Bread is sliced on this panel, the middle of a board that slides out of a kitchen unit between walls 350 mm apart and between tracks 21.5 mm apart in height. A strip across each end, 30 mm front to back and 20 mm thick, has a groove 6.5 mm wide and 12.5 mm deep at mid-thickness, and the strips' grooved faces are 511 mm apart. With 150 N on the front strip's outer edge the board tips over a rail 328 mm behind that edge; it is washed, lives at 8 to 13% timber moisture, and 2,000 are made each year.

Swelling across the width governs. Beech is hard and takes washing and knives, but flat-sawn it would grow about 346 × 0.4% × 5 = 6.9 mm. Quarter-sawn staves, bought edge-glued, grow about 0.21% per 1%, or 3.6 mm, so a panel 346 mm wide stays free between the walls.

The grain runs front to back, along the bending. At 20 mm thick, 150 × 328 N mm over 346 × 20²/6 mm³ gives 2.1 MPa, and the tracks leave 1.5 mm of play.

Each end has a full-width tongue, 12 mm long and 6.3 mm thick, about a third of the thickness. That leaves 0.2 mm in the groove's width and 0.5 mm at its floor. Only the middle 75 mm of each tongue is glued: the strips hardly grow along their length, and glued right across they would hold the panel until it split or the glue sheared. The rest stays dry and slides in the groove as the panel swells. If the glued part of the front tongue takes the whole load, it sees 150 × 30 N mm over 75 × 6.3²/6 mm³, about 9 MPa, where beech breaks at some 100 MPa. Both tongues are routed from the planed panel, which needs no other shaping.

The part in CadQuery (millimetres):

```python
"""Board panel. Origin: middle of the front shoulder's lower edge."""

import cadquery as cq

DEPTH = 580
RAIL_H = 25
FIT = 0.2  # room for glue
SHEET = 4  # back and drawer bottoms
REAR = DEPTH - SHEET
BOARD_T = 20
BOARD_PROUD = 20
STRIP_W, STRIP_GROOVE, PANEL_TONGUE = 30, 6.5, 12
PANEL_TONGUE_T = STRIP_GROOVE - FIT
PANEL_W = 346  # bought edge-glued from quarter-sawn staves; it guides the board, with room to swell
PANEL_Y = STRIP_W - BOARD_PROUD
PANEL_L = REAR - RAIL_H - STRIP_W - PANEL_Y

panel = (
    cq.Workplane("XY")
    .box(PANEL_W, PANEL_L, BOARD_T, centered=(True, False, False))
    .union(
        cq.Workplane("XY", origin=(0, PANEL_L / 2, BOARD_T / 2))
        .box(PANEL_W, PANEL_L + 2 * PANEL_TONGUE, PANEL_TONGUE_T)
    )
)

result = panel
```
